Two of these, stacked and crossed at right angles, form the rear rotor of a toy that climbs walls. Yearly need: 120,000.

Datum: the top of a collar on the motor's shaft, 1.8 mm across, on which the lower propeller sits. The shaft is 1.0 mm, knurled to 1.08 mm across the ridges, and stands 5.2 mm above the collar. It must hold both propellers with nothing added, and the crossing must come right without a jig.

Seen from above the rotor turns clockwise and blows upward, at about 34,600 rpm. The pair should push with 0.44 N for 2.4 mN m of torque. It also runs backwards, with much less thrust expected.

A fixed guard stands at 28 mm radius, and a roof 10 mm above the collar. The front rotor, 26 mm in radius, turns on a shaft 51 mm away; its blade tips reach up to 1.2 mm below the level of this collar. Blades will be knocked by hair, fluff and fingers.

At this speed mass and toughness count most. Polypropylene is light, and a knocked blade bends before it cracks.

Each propeller has two blades of 26 mm radius, about 2 mm inside the guard. Their disc overlaps the front rotor's by 1 mm; there the lower blades' tips, 0.7 mm above the collar, pass about 2 mm over the front ones. The chord is widest, 5.8 mm, at 11 mm radius. The pitch falls from 23 degrees near the hub to 9 at the tip, because the tip moves much faster through the same air. The sections are cambered for upward flow, so reverse thrust is weaker, which the brief allows. The thrust is to be tested.

The hub is 2.6 mm high, half the shaft's length, so two fill it exactly. Its bore is 0.99 mm, for a press on the knurl.

Two pegs on top, in line with the blades, fit two holes underneath at right angles to them. The upper propeller therefore goes on only when it is crossed. The holes are 0.5 mm deeper than the pegs, which leaves room for a gate stub.

CAD program (CadQuery, mm):

```python
"""Rear propeller."""

import math
import cadquery as cq

DRAFT = 0.6  # degrees
BOSS_D = 3.0
LEAD_IN = 0.3
KNURL_FIT = 0.01
GATE_ROOM = 0.5  # over the pegs, for the stub of a gate
ROTOR_SHAFT_D = 1.0
PROP_HUB_D, PROP_HUB_H, PROP_DOME_R, BLADE_Z = 7.2, 2.6, 0.9, 1.5  # two propellers, crossed, on each shaft
PEG_D, PEG_H, PEG_R = 1.1, 0.7, 1.9
BLADE = ((1.5, 3.0, 21, 1.0), (4, 4.0, 23, 1.0), (7, 5.2, 23, 1.0), (11, 5.8, 19, 0.95), (16, 5.4, 15, 0.9), (21, 4.4, 12, 0.9), (24.5, 3, 10, 0.9), (26, 1.6, 9, 0.85))  # radius, chord, pitch angle, thickness
SIDES = (1, -1)


def along(x, z, pitch):
    """The plane at x in which a blade's section is drawn, pitched about its middle at height z."""
    angle = math.radians(pitch)
    return cq.Plane(origin=(x, 0, z), xDir=(0, math.cos(angle), -math.sin(angle)), normal=(1, 0, 0))


def boss(x, y, root, end, d=BOSS_D):
    """A round, drafted post from the height of its root to that of its end."""
    length = abs(end - root)
    return cq.Workplane(obj=cq.Solid.makeCone(
        d / 2, d / 2 - length * math.tan(math.radians(DRAFT)), length,
        cq.Vector(x, y, root), cq.Vector(0, 0, end - root),
    ))


def bore(mouth, d, depth):
    """A cored hole with a lead-in."""
    return (
        cq.Workplane("XZ")
        .polyline([(0, 0), (d / 2 + LEAD_IN / 2, 0), (d / 2, LEAD_IN), (d / 2, depth), (0, depth)])
        .close()
        .revolve(360, (0, 0), (0, 1))
        .translate(mouth)
    )


def blade_section(plane, chord, thick):
    """Cambered: round edges, the nose toward +x, a nearly flat face above, and an arched back below."""
    nose, tail = (chord / 2, 0), (-chord / 2, 0)
    face, back = (
        [nose, (chord / 2, edge), (chord / 5, crown), (-chord / 2, edge * 0.7), tail]
        for crown, edge in ((0.1 * thick, 0.3 * thick), (-1.5 * thick, -0.65 * thick))
    )
    return cq.Workplane(plane).bezier(face).bezier(back[::-1]).wire().val()


def make_front_propeller():
    """Two blades; it blows upward when it turns anticlockwise, seen from above. The lower one of a pair sits on the shaft's collar, and its pegs clock the upper one."""
    blade = cq.Workplane(obj=cq.Solid.makeLoft([
        blade_section(along(radius, BLADE_Z, pitch), chord, thick)
        for radius, chord, pitch, thick in BLADE
    ]))
    hub = (
        cq.Workplane("XY")
        .circle(PROP_HUB_D / 2)
        .extrude(PROP_HUB_H)
        .faces(">Z")
        .edges()
        .fillet(PROP_DOME_R)
    )
    prop = hub.union(blade).union(blade.rotate((0, 0, 0), (0, 0, 1), 180))
    for s in SIDES:
        prop = prop.union(boss(s * PEG_R, 0, PROP_HUB_H, PROP_HUB_H + PEG_H, PEG_D))
    for s in SIDES:
        prop = prop.cut(bore((0, s * PEG_R, 0), PEG_D + 0.1, PEG_H + GATE_ROOM))
    return prop.cut(bore((0, 0, 0), ROTOR_SHAFT_D - KNURL_FIT, PROP_HUB_H))


result = make_front_propeller().mirror("XZ")
```
